Cartons on a raised pallet can slide back toward the mast. Above the fork carriage of this driverless stacker there is an open frame, and it needs a panel that stops them. No driver has to see through it.

Interfaces, in mm from the truck's centre and from the floor with forks down:

- Frame: a steel hoop, 10 thick, inside faces at ±370 and at a height of 755, inside corner radius 40. Its legs run down beside the carriage plate to two feet, whose tops are at 145.
- Carriage plate: 12 thick, top edge at 550, ends at ±280.
- The panel's back lines up with the back of the carriage plate.
- Load: 250 N spread over the panel.
- Nothing may pass through, down to small cartons.
- Permanent joint to both neighbours.

Build rate: 150 a year.

A closed sheet stops even small cartons, and with no driver there is no need for bars or mesh. It is one laser-cut blank of S235 with no bends.

The outline fills the hoop above the carriage plate: 740 mm wide, up to 755 mm, with 40 mm corners that follow the hoop's inside. The middle of the lower edge stands on the carriage plate at 550 mm. Beyond the ends of that plate, the panel reaches down to 146 mm, 1 mm above the hoop's feet. These two ears also let the weld run 20 mm down each end of the carriage plate, so the joint does not stop at a corner.

Small cartons set the length of the ears. Ears that end at 530 mm are enough for the weld, but they leave the hoop open beside the carriage plate, 90 mm wide and 385 mm high on each side, and a carton narrower than that can slip through toward the mast. Closing both gaps takes the panel's weight from about 5 to about 7 kg.

Strength does not set the thickness. With 250 N spread over the panel, neither the 205 mm above the carriage plate, with its edges held, nor an ear 90 mm wide, held by the hoop alone, sees more than about 2 MPa at 4 mm. The 4 mm is there for welding to plates of 10 and 12 mm, and for dents from carton and pallet corners. The panel weighs about 7 kg.

The part in build123d (millimetres):

```python
"""Guard plate."""

from build123d import *

X, Y, Z = Vector(1, 0, 0), Vector(0, 1, 0), Vector(0, 0, 1)
HALF = 380
FORK_X, FORK_W = 190, 180  # 560 over both, for the EUR pallet of EN 13698-1: 600 between its outer blocks, 100 under its boards
BACK_Y = (240, 252)
BACK_TOP = 550
GUARD_Z = (135, 765)
GUARD_T = 10
GUARD_R = 40
GUARD_PLATE_Z = 146  # the ears end 1 above the hoop's feet, so that no carton slips through beside the carriage plate


def both(half):
    """A symmetric outline from its +u half."""
    return [*half, *[(-u, *rest) for u, *rest in reversed(half)]]


def across(axis, level):
    """The sketch plane square to an axis: its u and v are y and z, x and z, or x and y."""
    return {"x": Plane.YZ.offset(level), "y": Plane.XZ.offset(-level), "z": Plane.XY.offset(level)}[axis]


def outline(points, plane=Plane.XY):
    """A polygon; a third number rounds that corner."""
    with BuildSketch(plane) as sketch:
        Polygon(*[p[:2] for p in points], align=None)
        for u, v, *radius in points:
            if radius and radius[0]:
                fillet(vertices().sort_by_distance((u, v, 0))[0], radius[0])
    return sketch.sketch


def slab(points, axis, low, high, mode=Mode.ADD):
    extrude(outline(points, across(axis, low)), high - low, dir={"x": X, "y": Y, "z": Z}[axis], mode=mode)


CARRIAGE_HALF = FORK_X + FORK_W / 2

inside = HALF - GUARD_T
with BuildPart() as part:
    slab(both([(CARRIAGE_HALF, BACK_TOP), (CARRIAGE_HALF, GUARD_PLATE_Z), (inside, GUARD_PLATE_Z), (inside, GUARD_Z[1] - GUARD_T, GUARD_R)]), "y", BACK_Y[0], BACK_Y[0] + 4)

result = part.part
```
